Each side wall of our breaker's steel case has a 32 mm hole for a crane hook. Behind one hole is the closing spring's mechanism, behind the other the 220 V control board. I want a guard behind each hole, so that neither hook nor finger gets at them. The side walls carry the lifting load, not the guard.

Measured from the hole's centre, the case's back wall is 18 mm behind and the roof's underside 29 mm above. On the spring side, two nuts hang 2 mm below the roof, 19 mm forward of the centre, and an inner wall closes the bay 94 mm in from the side wall. On the board side there is no inner wall nearby, but the board's carrier begins 22 mm forward of the centre.

That makes 3,000 guards a year, for indoor use; one shape for both sides would be welcome.

Back wall and roof already close two sides of the space behind the hole, so an angle can close the other two. As it carries no load, 1 mm DC01 sheet will do, laser-cut, bent once and stitch-welded into the case.

- The floor lies level with the hole's lower edge, 16 mm under its centre, and so leaves the whole hole free for the hook.
- The upright's inner face is 19 mm forward of the centre, 3 mm past the hole's edge. Its outer face, at 20 mm, stays 2 mm off the board's carrier.
- The upright ends 4 mm under the roof. That clears the hanging nuts by 2 mm and is too narrow for a finger.
- The length of 94 mm reaches the inner wall on the spring side. On the board side the end stays open, but it lies deeper than a finger reaches.

The section is the same all along, so one piece fits both sides without a mirrored version.

The model, in build123d:

```python
"""Lifting guard. Boxes a lifting hole in, so that neither crane hook nor finger reaches spring or board.

y runs forward and z up, and the hole's centre lies at y = 171, z = 414; x runs along the guard, from 0 to 94.
"""

from math import acos, atan2, cos, degrees, radians, sin, tan
from build123d import *

def polar(centre, radius, angle):
    return (centre[0] + radius * cos(radians(angle)), centre[1] + radius * sin(radians(angle)))


def heading(a, b):
    return degrees(atan2(b[1] - a[1], b[0] - a[0]))


HALF_WIDTH = 294
BACK = 150
ROOF = 446
SHEET = 3
GUARD_T = 1
INSIDE = HALF_WIDTH - SHEET
PLATE_A = -197
LIFTING_HOLE = (171, 414)
LIFTING_D = 32


def outline(points):
    """A face through corners (u, v) or rounded corners (u, v, radius)."""
    corners, stops = [Vector(p[0], p[1]) for p in points], []
    for k, corner in enumerate(corners):
        radius = points[k][2] if len(points[k]) > 2 else 0
        back, on = (corners[k - 1] - corner).normalized(), (corners[(k + 1) % len(corners)] - corner).normalized()
        if radius:
            half = acos(back.dot(on)) / 2
            stops.append([corner + back * (radius / tan(half)), corner + (back + on).normalized() * (radius / sin(half) - radius), corner + on * (radius / tan(half))])
        else:
            stops.append([corner])
    edges = []
    for stop, following in zip(stops, stops[1:] + stops[:1]):
        if len(stop) == 3:
            edges.append(Edge.make_three_point_arc(*stop))
        if (following[0] - stop[-1]).length > 1e-6:
            edges.append(Edge.make_line(stop[-1], following[0]))
    face = Face(Wire(edges))
    return face if face.normal_at().Z > 0 else -face


def folded(points, thickness, radius):
    """The section of a bent sheet: one face runs through the points and the metal lies to its left."""
    ways = [heading(a, b) for a, b in zip(points, points[1:])]
    near, far = [], []
    for point, before, after in zip(points, ways[:1] + ways, ways + ways[-1:]):
        turn = (after - before + 180) % 360 - 180
        radii = (0, 0) if not turn else (radius + thickness, radius) if turn > 0 else (radius, radius + thickness)
        near.append((*point, radii[0]))
        far.append((*polar(point, thickness / cos(radians(turn / 2)), before + turn / 2 + 90), radii[1]))
    return outline(near + far[::-1])


def run_x(section, x0, x1, mode=Mode.ADD):
    """Extrudes a section (y, z) along x."""
    extrude(Plane.YZ.offset(x0) * section, x1 - x0, dir=(1, 0, 0), mode=mode)


room = 4
front, low = LIFTING_HOLE[0] + LIFTING_D / 2 + room, LIFTING_HOLE[1] - LIFTING_D / 2 - GUARD_T
with BuildPart() as part:
    run_x(folded([(BACK + SHEET, low), (front, low), (front, ROOF - SHEET - room)], GUARD_T, GUARD_T), 0, INSIDE + PLATE_A)

result = part.part
```
